Route the line that takes liquid refrigerant from a condenser to its filter drier. 1,000 a year. Datum: x right from the cabinet's centreline, y back from its front, z up from the bench, in mm.

- Start: aluminium socket for 6 mm tube, opening rearward; seat at (−92, 62, 52), mouth at y = 72.
- End: copper socket for 6 mm tube, opening towards −x; mouth at (−52, 35, 285), seat at x = −42.

Keep clear of the condenser's header, a 28 mm upright tube at x = −92, y = 39, up to z = 248. Also of a cold suction pipe, 20 mm across its lagging, upright at x = −91, y = 93 from z = 172 up. The cabinet's side is at x = −109.

It carries 7 g/s of R404A at up to 28 bar, about 50 °C. Both ends are torch brazed. The inside must stay clean and dry.

Copper tube, 6 × 1 mm, fits both sockets and can be joined to either metal by torch. The aluminium socket takes zinc-aluminium filler, since it would melt under silver filler. That joint is then wrapped in adhesive-lined sealing tape, because aluminium corrodes where damp bridges it to copper. At 28 bar the hoop stress is 2.8 MPa × 4 / 2 = 5.6 MPa, and 7 g/s of liquid moves at about 0.6 m/s in the 4 mm bore, so neither pressure nor flow is a concern.

The route is the work. The tube leaves the socket rearward and turns up at y = 100, which leaves 16 mm of straight tube outside the joint. Higher up, the suction pipe's lagging is in the way. The tube therefore slants forward to y = 72 by z = 142 and climbs there, 8 mm in front of the lagging and 16 mm behind the header. Above the header it turns forward, then sideways into the drier.

All five bends share a 12 mm radius, two diameters, so one bending tool does them. The shortest straight between bends is 13 mm.

The part in CadQuery (millimetres):

```python
"""Liquid line."""

from math import tan
import cadquery as cq

SHELF_Y = 100
CORE_AT = cq.Vector(0, 39, 142)
HEADER_X = 92
UNION_L = 22
UNION_Y = 11
UNION_Z = 90
SOCKET = 10
LINE_D = 6
LINE_WALL = 1
LINE_BEND = 12
DRIER_AT = cq.Vector(-52, 35, 285)
UNION_SEAT = CORE_AT.y + UNION_Y + UNION_L - SOCKET
X = cq.Vector(1, 0, 0)


def bent(radius, *points):
    """Straight runs through the points, with a bend at each corner."""
    here, *rest = map(cq.Vector, points)
    edges = []
    for corner, beyond in zip(rest, rest[1:]):
        a, b = (corner - here).normalized(), (beyond - corner).normalized()
        setback = radius * tan(a.getAngle(b) / 2)
        start, end = corner - a * setback, corner + b * setback
        edges.append(cq.Edge.makeLine(here, start))
        edges.append(cq.Edge.makeTangentArc(start, a, end))
        here = end
    edges.append(cq.Edge.makeLine(here, rest[-1]))
    return cq.Wire.assembleEdges(edges)


def liquid_path():
    x, z, y = -HEADER_X, CORE_AT.z - UNION_Z, UNION_SEAT + SOCKET
    return bent(LINE_BEND, (x, UNION_SEAT, z), (x, SHELF_Y, z), (x, SHELF_Y, z + 45), (x, y, CORE_AT.z), (x, y, DRIER_AT.z),
                (x, DRIER_AT.y, DRIER_AT.z), DRIER_AT + X * SOCKET)


path = liquid_path()
d = LINE_D
wall = LINE_WALL

result = (
    cq.Workplane("XZ", origin=(-HEADER_X, UNION_SEAT, CORE_AT.z - UNION_Z))
    .circle(d / 2)
    .circle(d / 2 - wall)
    .sweep(path)
)
```
